An underwater thruster needs a duct round its propeller that also carries its motor from the vehicle.

Datum: shaft axis and the motor's rear face; distances run aft.
- Motor: 80 mm outside. On its rear face lies a flange, 68 mm wide and 4 thick, with four M4 screws on a 57 mm circle. A 39.5 mm cup sticks out through its middle.
- Propeller: 150 mm, centred at 33. Blades begin at 21.6, the 60 mm hub at 14.
- Vehicle: a flat plate 100 mm from the axis. Four seats, 15.5 mm wide and 3 deep, lie on 52 mm across and 28 mm along the axis, centred at 35. M6 screws come through from behind.
- Thrust: 140 N, both ways. The motor unit weighs about 2.2 kg with its propeller.
- Always wet, in salt water.
- Six a vehicle, 180 a year.

At 180 a year, a piece with duct, struts, collar and foot in one is worth a mould. PP-GF30 is stiff for a plastic and takes up almost no water, so the gap round the blades stays.

The throat is 153 mm at its narrowest, 12 mm aft, and widens from there for the mould's draft, which leaves 1.7 to 1.9 mm at the blade tips. A 10 mm bell mouth leads the water in, and the outlet flares slightly. The mould parts at the throat inside and at the lip outside. One slide forms the foot's face and bosses.

Thrust at 100 mm from the plate makes 14 N m. Bosses 28 mm apart turn that into 500 N a pair, so each of the four 15 mm bosses has a hole for a metal M6 insert and stands in its seat. Six struts hold the collar. Two of them lie 12 mm either side of the axis, in line with the foot's webs, and carry the motor straight into them. The struts end at 19.5 mm, 2 mm before the blades.

The part in CadQuery (millimetres):

```python
"""Nozzle. z = 0 is the motor's rear face and z runs forward, so distances aft are negative; y points to the vehicle's plate."""

import math
import cadquery as cq

CLEAR = {3: 3.4, 4: 4.5, 5: 5.5, 6: 6.6, 10: 11}
MOTOR_OD = 80
CUP_FLANGE = 68
CUP_FLANGE_H = 4
CUP_SCREWS = 28.5
PROP_D = 150
NOZZLE_Z, NOZZLE_LEN, NOZZLE_WALL, BELL_R, TIP_GAP, COLLAR_WALL, MOULD_DRAFT = -35, 66, 4, 10, 1.5, 4, 0.6
STRUT, STRUT_Z = 4.4, (-19.5, -2.6)
FOOT_H, FOOT_PAD, FOOT_PITCH, FOOT_WEBS = 100, (70, 56, 4.4), (52, 28), 12
BOSS_D, BOSS_H, BOSS_SEAT, INSERT = 15, 7, (15.5, 3), (8, 9.5)  # four bosses with M6 inserts stand in seats in the vehicle's plate


def both_hands(half):
    """An outline that is symmetric about y, from its right half."""
    return half + [(-x, y) for x, y in reversed(half)]


def half_section(corners):
    """The half section of a turned piece, from corners (diameter, z)."""
    return cq.Workplane("XZ").polyline([(d / 2, z) for d, z in corners]).close()


THROAT_R, INLET_Z, OUTLET_Z = PROP_D / 2 + TIP_GAP, NOZZLE_Z + NOZZLE_LEN / 2, NOZZLE_Z - NOZZLE_LEN / 2
THROAT_Z, LIP_Z, LIP_R = INLET_Z - BELL_R, INLET_Z - NOZZLE_WALL / 2, THROAT_R + BELL_R  # the mould parts at the throat inside and at the lip outside
MID_WALL = [(2 * (LIP_R - (BELL_R - NOZZLE_WALL / 2) * math.cos(a)), THROAT_Z + (BELL_R - NOZZLE_WALL / 2) * math.sin(a)) for a in (0, math.pi / 4, math.pi / 2)]
COLLAR_Z, SKIRT_D = -CUP_FLANGE_H - NOZZLE_WALL, MOTOR_OD - 2 * COLLAR_WALL
PAD_Y = FOOT_H + BOSS_SEAT[1] - BOSS_H
INSERT_HOLE = INSERT[0] - 0.1

duct = half_section(
    [(SKIRT_D + 2, OUTLET_Z), (MID_WALL[0][0], OUTLET_Z), *MID_WALL, (2 * LIP_R, INLET_Z), (SKIRT_D + 2, INLET_Z)]
).revolve(360, (0, 0, 0), (0, 1, 0))

strut_corners = both_hands([(STRUT / 2 - 0.2, STRUT_Z[0]), (STRUT / 2, THROAT_Z), (STRUT / 2 - 0.2, STRUT_Z[1])])
strut_section = cq.Sketch().polygon(strut_corners + strut_corners[:1]).vertices("<Y or >Y").fillet(1.5)
strut = cq.Workplane("YZ").placeSketch(strut_section).extrude(LIP_R + 1)
struts = [strut.rotate((0, 0, 0), (0, 0, 1), angle) for angle in (45, 135, 225, 315)]
# these two carry the motor straight into the foot's webs
struts += [strut.rotate((0, 0, 0), (0, 0, 1), 90).translate((s * FOOT_WEBS, 0, 0)) for s in (-1, 1)]

under, web = PAD_Y - FOOT_PAD[2], (FOOT_WEBS - NOZZLE_WALL / 2, FOOT_WEBS + NOZZLE_WALL / 2)


def foot_section(inset):
    """The foot's outline, drawn in by inset on every side."""
    return both_hands([
        (web[0] + inset, under + inset),
        (web[0] + inset, THROAT_R - 2 + inset),
        (web[1] - inset, THROAT_R - 2 + inset),
        (web[1] - inset, under + inset),
        (FOOT_PAD[0] / 2 - inset, under + inset),
        (FOOT_PAD[0] / 2 - inset, PAD_Y + 2 - inset),
    ])


foot = (
    cq.Workplane("XY", origin=(0, 0, LIP_Z))
    .polyline(foot_section(0)).close()
    .workplane(offset=-FOOT_PAD[1])
    .polyline(foot_section(FOOT_PAD[1] * math.tan(math.radians(MOULD_DRAFT)))).close()
    .loft()
    .cut(cq.Workplane("XY").box(2 * FOOT_PAD[0], 10, 200).translate((0, PAD_Y + 5, 0)))
    .cut(duct)
)
boss = cq.Solid.makeCone(BOSS_D / 2, BOSS_D / 2 - 0.1, BOSS_H)
bosses = (
    cq.Workplane("ZX", origin=(0, PAD_Y, NOZZLE_Z))
    .rarray(FOOT_PITCH[1], FOOT_PITCH[0], 2, 2)
    .eachpoint(lambda loc: boss.moved(loc), True)
)
insert_holes = (
    cq.Workplane("ZX", origin=(0, PAD_Y, NOZZLE_Z))
    .rarray(FOOT_PITCH[1], FOOT_PITCH[0], 2, 2)
    .circle(INSERT_HOLE / 2)
    .extrude(BOSS_H, both=True)
)
foot = foot.union(bosses).cut(insert_holes)

# bell mouth, throat and a slightly flared outlet
nozzle = (
    cq.Workplane("XZ")
    .moveTo(THROAT_R + 0.5, OUTLET_Z + 18)
    .lineTo(THROAT_R, THROAT_Z)
    .radiusArc((LIP_R, INLET_Z), BELL_R)
    .radiusArc((LIP_R + NOZZLE_WALL / 2, LIP_Z), NOZZLE_WALL / 2)
    .radiusArc((LIP_R, INLET_Z - NOZZLE_WALL), NOZZLE_WALL / 2)
    .radiusArc((THROAT_R + NOZZLE_WALL, THROAT_Z), NOZZLE_WALL - BELL_R)
    .lineTo(THROAT_R + NOZZLE_WALL - 0.7, OUTLET_Z)
    .lineTo(THROAT_R + 1.4, OUTLET_Z)
    .close()
    .revolve(360, (0, 0, 0), (0, 1, 0))
)
collar = half_section([
    (CUP_FLANGE + 0.5, -1), (MOTOR_OD - 4, -1), (MOTOR_OD, THROAT_Z), (MOTOR_OD - 0.4, STRUT_Z[0] - 0.5),
    (SKIRT_D, STRUT_Z[0] - 0.5), (SKIRT_D - 1.4, COLLAR_Z),
    (44.2, COLLAR_Z), (44, -CUP_FLANGE_H), (CUP_FLANGE + 0.4, -CUP_FLANGE_H),
]).revolve(360, (0, 0, 0), (0, 1, 0))
nozzle = nozzle.union(collar)
for s in struts:
    nozzle = nozzle.union(s.intersect(duct))
nozzle = nozzle.union(foot)

screw_holes = (
    cq.Workplane("XY", origin=(0, 0, COLLAR_Z))
    .polarArray(CUP_SCREWS, 0, 360, 4)
    .circle(CLEAR[4] / 2)
    .extrude(NOZZLE_WALL + 1)
)
result = nozzle.cut(screw_holes)
```
